Turned by hand to about 5 N m, this nut closes a ring of six plastic fingers onto a plug's cable and holds them there outdoors. With its cable end as datum before tightening, the plug's tail begins at 15.5 mm with 18 mm of M45 x 2 thread; the fingers' outer corners stand 36.4 mm apart at 7.8 mm, and must be pressed in until the claws grip a cable of 11.5 mm, within 6 mm of travel. Cables up to 22 mm pass through. The front end runs into a recess 54.6 mm across that starts at 35.5 mm and ends at 42 mm, and a soft sleeve is moulded round the outside and must not slip. The thrust is about 550 N; 100,000 a year.

PA6 is tough and runs well on a plastic thread, and an unscrewing core forms thread and cone together. The cone stands at 50 degrees to the axis: 6 mm of travel lowers its radius by 6 x tan 50 = 7.2 mm, enough to bring the claws onto the thinnest cable. It ends in a 22.8 mm hole for the thickest. The shoulder behind the cone starts at 9.5 mm, so it meets the tail after exactly 6 mm and stops the nut.

A solid end round the cone would sink and cool slowly. A hollow from the outer face follows the cone and leaves a wall of about 3.2 mm.

A ring near the front is 53.8 mm across, 0.4 mm clear of the recess all round, and the nut's end stops 0.5 mm short of the recess's floor. Six ribs, 2 mm wide, stand on the outside and key the sleeve against turning.

The part in build123d (millimetres):

```python
"""Gland nut."""

from math import radians, tan
from build123d import *

SKIRT_Z = 35.5
TAIL_R = 22.5
NUT_L, NUT_RING_R, NUT_RING_L, NUT_RING_STEP = SKIRT_Z, 26.9, 2.2, 0.5
NUT_FLOOR_Z, NUT_THREAD_Z, NUT_HOLE_R, NUT_HOLE_L, CONE_ANGLE = 9.5, 26, 11.4, 2, 50  # the cone in its end closes the collet
NUT_RECESS = [(14, 0), (20.8, 0), (20.5, 5.4, 0.7)]  # cores out the end behind the cone
NUT_BACK = [(22, 0), (22.1, 0.9), (24, 2.5), (24.8, 10), (25.3, 20), (26.2, 26), (26.3, 29.3)]
NOTCHES = 6
NUT_RIB, NUT_RIB_W = [(23.5, 10), (24.7, 10), (26, 20), (26.1, 26), (23.5, 26)], 2


def section(*corners):
    """A closed outline; a corner's third number rounds it."""
    with BuildSketch() as outline:
        Polygon(*[corner[:2] for corner in corners], align=None)
        for x, y, radius in (corner for corner in corners if len(corner) == 3):
            fillet(outline.vertices().sort_by_distance((x, y))[0], radius)
    return outline.sketch


def turned(*corners, x=0):
    """The solid of an outline (radius, z) about the upright axis at x."""
    with BuildPart() as solid:
        with BuildSketch(Plane.XZ):
            add(section(*corners))
        revolve(axis=Axis.Z)
    return Pos(X=x) * solid.part


def nut_form():
    """The gland nut's outside, still solid, with the ribs that key the sleeve."""
    front, neck = NUT_BACK[-1][1], NUT_RING_R - NUT_RING_STEP
    with BuildPart() as form:
        add(turned((0, 0), *NUT_BACK, (NUT_RING_R, front), (NUT_RING_R - 0.05, front + NUT_RING_L, 0.3), (neck, front + NUT_RING_L),
                   (neck - 0.1, NUT_L, 0.5), (0, NUT_L)))
        with BuildPart(mode=Mode.PRIVATE) as rib:
            with BuildSketch(Plane.XZ):
                Polygon(*NUT_RIB, align=None)
            extrude(amount=NUT_RIB_W / 2, both=True)
        with PolarLocations(0, NOTCHES):
            add(rib.part)
    return form.part


def nut_bore():
    """The cable's way, the cone that closes the collet, and the thread."""
    cone_r = NUT_HOLE_R + (NUT_FLOOR_Z - NUT_HOLE_L) * tan(radians(CONE_ANGLE))
    return turned((0, 0), (NUT_HOLE_R + 1, 0), (NUT_HOLE_R, 1), (NUT_HOLE_R, NUT_HOLE_L), (cone_r, NUT_FLOOR_Z), (TAIL_R, NUT_FLOOR_Z, 0.6),
                  (TAIL_R, NUT_THREAD_Z), (TAIL_R + 1.3, NUT_THREAD_Z + 3), (TAIL_R + 1.5, NUT_L), (0, NUT_L))


with BuildPart() as nut:
    add(nut_form())
    add(nut_bore(), mode=Mode.SUBTRACT)
    add(turned(*NUT_RECESS), mode=Mode.SUBTRACT)

result = nut.part
```
